Something has to hold a lithium pouch cell up against the flat underside of a robot's circuit board, and insulate it from the tracks there.

The cell weighs 20 g and measures 34 × 50 × 5 mm. Taking its plain end as datum, its edges are rounded by 1.8 mm all round, and from 40 mm on it is wrapped in the supplier's tape. When the robot rocks back, the cell comes close to the floor, so there may be at most 0.7 mm between board and cell.

The robot is used indoors and may fall from a 0.75 m desk. Nothing may press a hard edge into the pouch. We build 3,000 a year, and the cell is put on by hand from a nest.

Double-sided polyester tape, 0.15 mm thick, does all three jobs: it bonds both faces, its film insulates, and it uses little of the 0.7 mm allowed. Foam tape of 1 mm would not fit.

The pad covers the whole flat, bare part of the pouch: 34 − 2 × 1.8 = 30.4 mm wide and 50 − 10 − 1.8 = 38.2 mm long. It stops short of the supplier's wrap, where it would hold only that tape. The area is about 1,150 mm². If a fall gives 500 g, the 20 g cell pulls with 98 N, or 0.09 MPa; that is to be tested.

A steel-rule die cuts it from the roll, and 3 mm corners resist peeling.

The part in build123d (millimetres):

```python
"""Cell pad. Double-sided polyester tape over the whole bare upper face of the pouch; it holds and insulates it.
The origin is the middle of the face on the cell, 20.9 mm from the cell's plain end; y runs away from that end, z toward the board."""

from build123d import *

CELL_W = 34
CELL_L = 50
CELL_R = 1.8
TAPE_L = 10
PAD_T, PAD_R = 0.15, 3  # so thin that the board's tail meets the floor before the cell does
PAD_W, PAD_L = CELL_W - 2 * CELL_R, CELL_L - TAPE_L - CELL_R

with BuildPart() as pad:
    with BuildSketch():
        RectangleRounded(PAD_W, PAD_L, PAD_R)
    extrude(amount=PAD_T)

result = pad.part
```
